A ring is wanted that holds down the main bearing of a small rotary table. All heights are in mm above the housing's mounting face.

- Housing: flat top at 37, with a round boss 40.95 across that rises to 40 and centres the ring. Four M4 threads at radius 25.5.
- Bearing: outer ring 37 across, top at 41.5, width up to 0.12 under size. It must be clamped in every case, and its inner ring left free.
- Above it a table turns, its underside at 44. The table's hub, 32 across, passes through the ring.
- Width: 62 at most, as mounting screws go in beside it.
- The bearing carries 137 N of thrust and 4 N m of tilt.
- 40,000 a year; visible, indoor.

The bearing has to be what stops the ring, whatever its width. So the ring's underside is at 37.2, a 0.2 mm gap that is more than the 0.12 mm by which a bearing can be narrow. Four M4 screws at 0.6 N m press with about 4 × 750 N = 3 kN, far above the thrust.

A 41 mm bore fits the boss. Above it a lip of 33.5 mm bore reaches over the outer ring only, and clears the turning hub by 0.75 mm all round.

The top is at 43.5, 0.5 mm under the table. Button heads fit that height in counterbores 2.6 mm deep. At 61 mm the outside leaves metal round the screw heads.

I turn it from 6061-T6 tube, which wastes little from the middle. Bore, lip and underside are cut in one chucking, so the lip presses squarely. It is drilled and anodised.

The model, in CadQuery:

```python
"""Retainer."""

from math import cos, radians, sin
import cadquery as cq

HEIGHT = 37
LEAD_IN = 0.5
BREAK = 0.3
BOSS_D = 41
BOSS_TOP = 40
M4_CLEAR = 4.5
UPPER_BEARING, UPPER_BEARING_Z = (25, 37, 7, 28.8), 34.5  # 6805
UPPER_BEARING_TOP = UPPER_BEARING_Z + UPPER_BEARING[2]
CLAMP_GAP = 0.2  # under the retainer, so that it clamps a bearing up to 0.12 narrow
RETAINER_D, RETAINER_T = 61, 6.5
RETAINER_LIP_D, RETAINER_SCREW_R, RETAINER_CBORE_D, RETAINER_CBORE_DEPTH = 33.5, 25.5, 8.2, 2.6
RETAINER_FOOT, RETAINER_TOP = HEIGHT + CLAMP_GAP, HEIGHT + RETAINER_T
RETAINER_ROOM_D, RETAINER_STEP_Z = 37.6, BOSS_TOP + 0.5  # clear of the outer ring's rim and of the boss's top


def polar(r, angle):
    return r * cos(radians(angle)), r * sin(radians(angle))


def bolt_circle(d, count, start):
    return [polar(d / 2, start + 360 * k / count) for k in range(count)]


RETAINER_SCREWS = bolt_circle(2 * RETAINER_SCREW_R, 4, 45)


def half_section(points):
    """The sketch of a turned shape, from (radius, z) corners."""
    return cq.Workplane("XZ").polyline(points).close()


RETAINER_INSIDE = [(BOSS_D + 2 * BREAK, RETAINER_FOOT), (BOSS_D, RETAINER_FOOT + BREAK), (BOSS_D, RETAINER_STEP_Z), (RETAINER_ROOM_D, RETAINER_STEP_Z),
                   (RETAINER_ROOM_D, UPPER_BEARING_TOP), (RETAINER_LIP_D, UPPER_BEARING_TOP)]

rim = RETAINER_D / 2
retainer = (
    half_section([
        *[(d / 2, z) for d, z in RETAINER_INSIDE], (RETAINER_LIP_D / 2, RETAINER_TOP), (rim - LEAD_IN, RETAINER_TOP),
        (rim, RETAINER_TOP - LEAD_IN), (rim, RETAINER_FOOT + BREAK), (rim - BREAK, RETAINER_FOOT)])
    .revolve(360, (0, 0, 0), (0, 1, 0))
    .faces(">Z").workplane(origin=(0, 0, RETAINER_TOP))
    .pushPoints(RETAINER_SCREWS)
    .cboreHole(M4_CLEAR, RETAINER_CBORE_D, RETAINER_CBORE_DEPTH)
)

result = retainer
```
